The lid of an outdoor-grade wiring box needs a seal for IP54. It must survive being taken off and put back by an installer, and stay with the lid meanwhile.

Datum is the top of the box's rim. The rim is square, 102.8 mm outside, about 2 mm wide, with corners of 7.5 mm radius. When the lid is screwed home on its stops, its flat ceiling is 2.7 mm above the rim. The lid's skirt is 103.1 to 103.2 mm inside at that height. Four round screw wells hang from the ceiling, centred 39 mm from both middle lines, up to 13.6 mm across.

Air temperature up to 60 °C. The screws are small, so the closing force should be low. Yearly quantity 30,000.

Low closing force and a wide tolerance on squeeze point to closed-cell foam. EPDM stands the warmth and damp. A flat frame is cut from 4 mm sheet on a steel-rule die, which is cheap and needs no mould.

The lid's stops leave 2.7 mm, so the foam is squeezed by 1.3 mm, about a third. That allows for some error in the rim's height without either leaking or crushing the foam.

A frame about half a millimetre larger than the skirt would wedge in the lid, but that alone won't hold it there: half a millimetre is only 0.5% of the width, and soft foam can be cut that much too small, or shrink as much in the warmth. The seal could then drop out or stay behind on the rim when the lid is taken off. So the sheet has a self-adhesive backing, of a grade that sticks to the lid's polypropylene, and the frame is stuck to the ceiling.

The frame is 102.6 mm outside, half a millimetre less than the skirt, so that its sticky face doesn't catch there on the way in. That leaves only the outer 0.1 mm of the rim bare. Even a frame cut half a millimetre too small and stuck hard against one side of the skirt covers over 1 mm of the rim on the other. Its web is 4.5 mm wide. That covers the rest of the 2 mm rim with some to spare inside, stays about 1 mm clear of the screw wells, and is wide enough to cut and handle without tearing.

The model, in CadQuery:

```python
"""Lid seal."""

import cadquery as cq

BOX_W = 103
BOX_CORNER = 7.5
# One face is self-adhesive, and sticks to the lid's ceiling
SEAL_OUT, SEAL_W, SEAL_T = BOX_W - 0.4, 4.5, 4  # it clears the lid's skirt, and the rim squeezes it by a third

opening = (
    cq.Workplane("XY")
    .rect(SEAL_OUT - 2 * SEAL_W, SEAL_OUT - 2 * SEAL_W)
    .extrude(SEAL_T)
    .edges("|Z")
    .fillet(BOX_CORNER - SEAL_W)
)

seal = (
    cq.Workplane("XY")
    .rect(SEAL_OUT, SEAL_OUT)
    .extrude(SEAL_T)
    .edges("|Z")
    .fillet(BOX_CORNER)
    .cut(opening)
)

result = seal
```
